A single-phase fan motor needs a stator core 10 mm long, bonded on a 10 mm tube inside a four-pole ring magnet of 27.8 mm bore that turns anticlockwise; the core must make the rotor park off dead centre so that it always starts the same way. Four coils of 32 turns of 0.5 mm wire are laid by a needle 1.4 mm wide over plastic end pieces with 0.8 mm walls, which leave room for pips up to 0.35 mm high on the core's end. This is the sheet that the core is built from, for 200,000 motors a year.

Twenty sheets of 0.5 mm electrical steel make the 10 mm core and keep eddy currents low. That is 4 million sheets a year, so the die itself must stack them: four half-sheared dimples, 1 mm across and 0.25 mm high, press into the next sheet with 0.02 mm of grip. Nineteen of the twenty are made so: with pips on all of them, each core would lock to the next in the die. The die therefore has punches that come in at every twentieth sheet and pierce 0.98 mm holes right through in place of the dimples; that sheet ends the core on the side to which the pips point. Its neighbour's pips grip in the holes and stop 0.25 mm short of its outer face. The program builds the dimpled sheet, or the pierced one with END_SHEET set to True.

The star has four teeth 4 mm wide. The yoke ring is 1.8 mm wide, close to half a tooth, because a tooth's flux splits two ways there. Slot mouths of 2.5 mm pass the needle.

Each shoe's outer arc is struck from a centre 0.8 mm off the axis. The air gap therefore narrows in the direction of rotation, from about 1.15 to 0.4 mm, and the magnet settles to one side of dead centre. The bore is 10.04 mm, which slides on the tube and leaves room for adhesive.

CAD program (CadQuery, mm):

```python
"""Lamination. The air gap narrows along each shoe, so the rotor parks 5 degrees past dead centre. Half-sheared dimples lock the stack in the die."""

from math import cos, hypot, radians, sin, sqrt
import cadquery as cq

TUBE_D = 10
POLES = 4
LAMINATION_T = 0.5
STATOR_R, SHOE_R, YOKE_R, TOOTH_W, SLOT_MOUTH, SHOE_OFFSET = 13.5, 12, 6.8, 4, 2.5, 0.8
DIMPLE_D, DIMPLE_GRIP, DIMPLE_H, DIMPLE_R = 1, 0.02, 0.25, 6.6
END_SHEET = False  # True for every twentieth sheet, pierced so that the cores part in the die
PLAY = 0.1


def polar(r, angle):
    return r * cos(radians(angle)), r * sin(radians(angle))


# One shoe: a quarter with an off-centre rim, less the coil side and the slot mouths
rim_r = STATOR_R - SHOE_OFFSET
rim_x, rim_y = polar(SHOE_OFFSET, 180 / POLES)
quarter = (
    cq.Workplane("XY")
    .lineTo(*polar(sqrt(rim_r**2 - SHOE_OFFSET**2), -180 / POLES))
    .threePointArc((rim_x + rim_r, rim_y), polar(STATOR_R, 180 / POLES))
    .close()
    .extrude(LAMINATION_T)
)
mouths = (
    cq.Workplane("XY")
    .polarArray(SHOE_R, 180 / POLES, 360, POLES)
    .rect(6, SLOT_MOUTH)
    .extrude(LAMINATION_T)
)
shoe = quarter.cut(cq.Workplane("XY").circle(SHOE_R).extrude(LAMINATION_T)).cut(mouths)

# Yoke and teeth
lamination = (
    cq.Workplane("XY")
    .circle(YOKE_R)
    .extrude(LAMINATION_T)
    .union(cq.Workplane("XY").rect(2 * SHOE_R, TOOTH_W).extrude(LAMINATION_T))
    .union(cq.Workplane("XY").rect(TOOTH_W, 2 * SHOE_R).extrude(LAMINATION_T))
)
for i in range(POLES):
    lamination = lamination.union(shoe.rotate((0, 0, 0), (0, 0, 1), i * 360 / POLES))

# Round the slot corners and the inner shoe tips
lamination = (
    lamination.edges("|Z")
    .filter(lambda e: hypot(e.Center().x, e.Center().y) < SHOE_R + PLAY)
    .fillet(0.4)
)
lamination = lamination.cut(
    cq.Workplane("XY").circle(TUBE_D / 2 + 0.02).extrude(LAMINATION_T)
)

# Dimples, raised on top and hollow below; the end sheet has holes right through instead
dimples = (
    cq.Workplane("XY")
    .polarArray(DIMPLE_R, 0, 360, POLES)
    .circle(DIMPLE_D / 2)
    .extrude(LAMINATION_T + DIMPLE_H)
)
recesses = (
    cq.Workplane("XY")
    .polarArray(DIMPLE_R, 0, 360, POLES)
    .circle((DIMPLE_D - DIMPLE_GRIP) / 2)
    .extrude(LAMINATION_T if END_SHEET else DIMPLE_H)
)
if not END_SHEET:
    lamination = lamination.union(dimples)
lamination = lamination.cut(recesses)

result = lamination
```
